The underside of a drone's tail panel needs a cover that closes the section, meets the upper skin at the nose and gives access to the servo.

Datum: u forward from the trailing edge, y along the panel from its middle.
- Panel length between its end fittings: 510.5 mm. Chord 219.
- Inside height from the chord plane, per cent of chord: 2.15 at 2% from the nose, 4.3 at 10, 5.25 at 20, 5.5 at 30, 5.05 at 50, 3.6 at 70, then straight to zero.
- Ribs 3 mm thick at both ends and at y = ±70.
- Control surface: 456 mm long, centred, hinged at u = 56, 5 mm above the chord plane; it swings 25 degrees each way.
- Web ahead of it: plywood, 3 mm thick, from end rib to end rib; it meets the skin from u = 56.2 to 59.2 and is glued to it.
- Seam tape: glass fibre, 20 mm wide and 0.5 thick, bonded inside the nose, half on each skin.
- Servo cover: 56 mm square, flush, at u = 116, y = 0, screwed to a 68 mm square frame inside.
- Air load on the whole panel: 36 N.
- Two per aircraft, 300 a year. Outdoors.

Over the panel's area, 36 N is only some 300 Pa, and ribs support the skin. I form it from polycarbonate sheet, 0.8 mm thick, over a tool; a router trims it and paint covers it. The section is the same all along, so the tool is simple.

The skin is 510.2 mm long, which leaves 0.15 mm of glue at each end fitting. Its nose edge stops 0.09 mm short of the chord plane, half the glue line to the upper skin. The edges that meet there are only 0.8 mm thick, so the tape inside carries the joint.

A notch 58 mm deep and 460 mm long frees the control surface, with 2 mm at each end. It can't be deeper: the skin's edge laps the web by only 1.2 mm, and is glued to it there. About 25 mm of full-chord skin remains on both sides of it and closes the panel's corners. The servo opening is 57 mm square, half a millimetre larger than its cover all round. The 68 mm frame then overlaps the skin by 5.5 mm on each side, which is its bonding land and stiffens the cut edge.

The part in CadQuery (millimetres):

```python
"""Tail inner skin."""

import math
import cadquery as cq

WING_SKIN = 0.8
SEAM = 0.09  # each half shell ends this far from its parting: half the glue line
BOND = 0.15  # glue line between a skin and what is bonded in it
TRIM_R = 3  # inside corners of routed openings
UPPER = ((0, 0), (0.5, 1.25), (2, 2.7), (5, 4.45), (10, 6.3), (20, 8.4), (30, 9.1), (40, 9.15), (50, 8.7), (60, 7.75), (70, 6.2))
END_GAP = 2
TAIL_NOTCH = 58
COVER = 56
BOOM_Y = 552
BOOM_Z = 372
TAIL_CHORD = 219
TAIL_TOP_Y = 96
TAIL_TOP_Z = 664
TAIL_FOIL = ((0, 0), (0.5, 1.1), (2, 2.15), (5, 3.25), (10, 4.3), (20, 5.25), (30, 5.5), (40, 5.4), (50, 5.05), (60, 4.5), (70, 3.6))
PANEL_L = math.hypot(TAIL_TOP_Z - BOOM_Z, BOOM_Y - TAIL_TOP_Y)
CROWN_END = 16
FOOT_STUB = 15
RUDDERVATOR_L = 456
TAIL_SERVO_U = 116


def foil(table, chord):
    """Points (u, height) from the nose to where the straight part begins."""
    return [(chord * (1 - x / 100), chord * z / 100) for x, z in table]


PANEL_FROM, PANEL_TO = CROWN_END + BOND, PANEL_L - FOOT_STUB - BOND
TAIL_POINTS = foil(TAIL_FOIL, TAIL_CHORD)

rise = math.atan2(TAIL_POINTS[-1][1], TAIL_POINTS[-1][0])
turns = [
    -math.pi / 2,
    *(math.atan2(a[1] - b[1], a[0] - b[0]) for a, b in zip(TAIL_POINTS, TAIL_POINTS[2:])),
    rise,
]
knots = [0]
for a, b in zip(UPPER, UPPER[1:]):
    knots.append(knots[-1] + math.dist(a, b) / 100)

# tangents at the nose and where the straight part begins
nose_way = (0, -TAIL_POINTS[1][1] / knots[1] * 1.1)
tail_way = (-math.cos(rise) * TAIL_CHORD, math.sin(rise) * TAIL_CHORD)


def flank(out=0):
    """The curve's points and the trailing edge of the lower side, moved outward by out."""
    curve = [
        (u - out * math.sin(t), -(SEAM + h + out * math.cos(t)))
        for (u, h), t in zip(TAIL_POINTS, turns)
    ]
    return curve, (0, -(SEAM + out / math.cos(rise)))


outer, outer_end = flank(WING_SKIN)
inner, inner_end = flank()

body = (
    cq.Workplane("XZ")
    .spline(outer, tangents=[nose_way, tail_way], parameters=knots, scale=False)
    .lineTo(*outer_end)
    .lineTo(*inner_end)
    .lineTo(*inner[-1])
    .spline(
        inner[::-1],
        tangents=[(-tail_way[0], -tail_way[1]), (-nose_way[0], -nose_way[1])],
        parameters=[knots[-1] - k for k in reversed(knots)],
        scale=False,
    )
    .close()
    .extrude((PANEL_TO - PANEL_FROM) / 2, both=True)
)

flap_notch = (
    cq.Workplane("XY")
    .box(2 * TAIL_NOTCH, RUDDERVATOR_L + 2 * END_GAP, 120)
    .edges("|Z")
    .fillet(TRIM_R)
)
servo_opening = (
    cq.Workplane("XY")
    .box(COVER + 1, COVER + 1, 120)
    .edges("|Z")
    .fillet(4.5)
    .translate((TAIL_SERVO_U, 0, 0))
)

result = body.cut(flap_notch).cut(servo_opening)
```
